Three cable sockets on an instrument's side get pulled and bent by careless users. Their noses must be clamped to the frame, so that the circuit board behind them feels nothing.

Datum: axis of the middle nose; y along the row, z up.

- Noses: plated brass, 6.8 mm across, at y −15, 0 and 15. The frame has matching half-round seats above them.
- Below z 0 the frame is notched 48 mm long and 5 mm deep, open to the outside.
- M2 threads go up into the frame at y ±7.5 and ±21.5, midway in the notch's depth, about 175 N each. The outer two screws also hold a bottom cover, whose inner face is at z −6.
- A 40 N tug on any cable.
- The sockets are earthed through the clamp.
- Dry laboratory.
- 400 a year; each instrument has two rows.

One bar takes all three noses, with a screw on both sides of each. It is 47.6 mm long, for 0.2 mm of play at each end of the notch, and 5 mm wide to fill it.

The bar is 5.8 mm high, and its round seats are centred 0.2 mm above its top. So it stops 0.2 mm short of the frame and squeezes the noses. The inner screws are tightened to 0.12 N m, or about 300 N, and the end ones to 0.04 N m, or about 100 N. Each outer nose gets (300 × 7.5 + 100 × 21.5)/15 = 293 N, or 88 N of grip at 0.15 friction on both sides. The middle one gets 800 − 2 × 293 = 214 N, or 64 N of grip, so all three withstand the 40 N tug. Under each seat 2.6 mm of metal remain. The end screws bend the bar there by 100 × 6.5 = 650 N mm, or about 115 MPa, and 6061-T6 yields near 275.

With 175 N on every screw, the end ones would take the load off the middle nose: each outer nose would get 175 × (7.5 + 21.5)/15 = 338 N, and the middle one only about 23 N, or 7 N of grip, which is 33 N short of the tug. The frame's designer is asked to allow 300 N on the four inner threads of an instrument, instead of 175. An M2 screw bears that at 300/2.07 = 145 MPa.

The inner holes are countersunk, so that those heads don't lift the cover. The outer ones are plain, since their screws' heads sit in the cover. The profile is milled with the bar on its side, and the holes in a jig. Bare metal earths the sockets.

CAD program (OpenSCAD, mm):

```openscad
// Socket keeper. Here z = 0 is its underside, 6 mm below the axes of the noses.

$fn = 96;
eps = 0.01;

RIM = 5;                                  // wall under the covers' edges
RECESS = 2;                               // seat of the bottom cover: like SOCKET_Z, a height above the instrument's feet
M2_CLEAR = 2.4;
M2_SINK = 4.4;
CLAMP_GAP = 0.2;                          // left open between keeper and frame, so that the screws squeeze the noses
NOSE_D = 6.8;
SOCKET_Z = 8;
SOCKET_PITCH = 15;
SOCKETS = [-SOCKET_PITCH, 0, SOCKET_PITCH];
NOTCH_HALF = 24;
KEEPER_PLAY = 0.2;
KEEPER_END_SCREW = 21.5;
KEEPER_L = 2 * (NOTCH_HALF - KEEPER_PLAY);
KEEPER_W = RIM;
KEEPER_H = SOCKET_Z - CLAMP_GAP - RECESS;
KEEPER_HOLES = [-SOCKET_PITCH / 2, SOCKET_PITCH / 2];
KEEPER_END_HOLES = [-KEEPER_END_SCREW, KEEPER_END_SCREW];   // the outer two hold the bottom cover too
// Tighten the inner screws to 0.12 N m and the end ones to 0.04: with equal forces the middle nose would slip


// For an ISO 7046 M2 screw, from z = 0 upward.
module countersunk(depth) {
    mouth = (M2_SINK - M2_CLEAR) / 2;
    rotate_extrude()
        polygon([
            [0, -eps],
            [M2_SINK / 2 + eps, -eps],
            [M2_CLEAR / 2, mouth],
            [M2_CLEAR / 2, depth + eps],
            [0, depth + eps]
        ]);
}


module keeper() {
    difference() {
        rotate([90, 0, 90])
            linear_extrude(KEEPER_W, center = true)
                difference() {
                    translate([-KEEPER_L / 2, 0])
                        square([KEEPER_L, KEEPER_H]);
                    for (y = SOCKETS)
                        translate([y, KEEPER_H + CLAMP_GAP])
                            circle(d = NOSE_D);
                }
        for (y = KEEPER_HOLES)
            translate([0, y, 0])
                countersunk(KEEPER_H);
        for (y = KEEPER_END_HOLES)
            translate([0, y, -eps])
                cylinder(h = KEEPER_H + 2 * eps, d = M2_CLEAR);
    }
}

keeper();
```
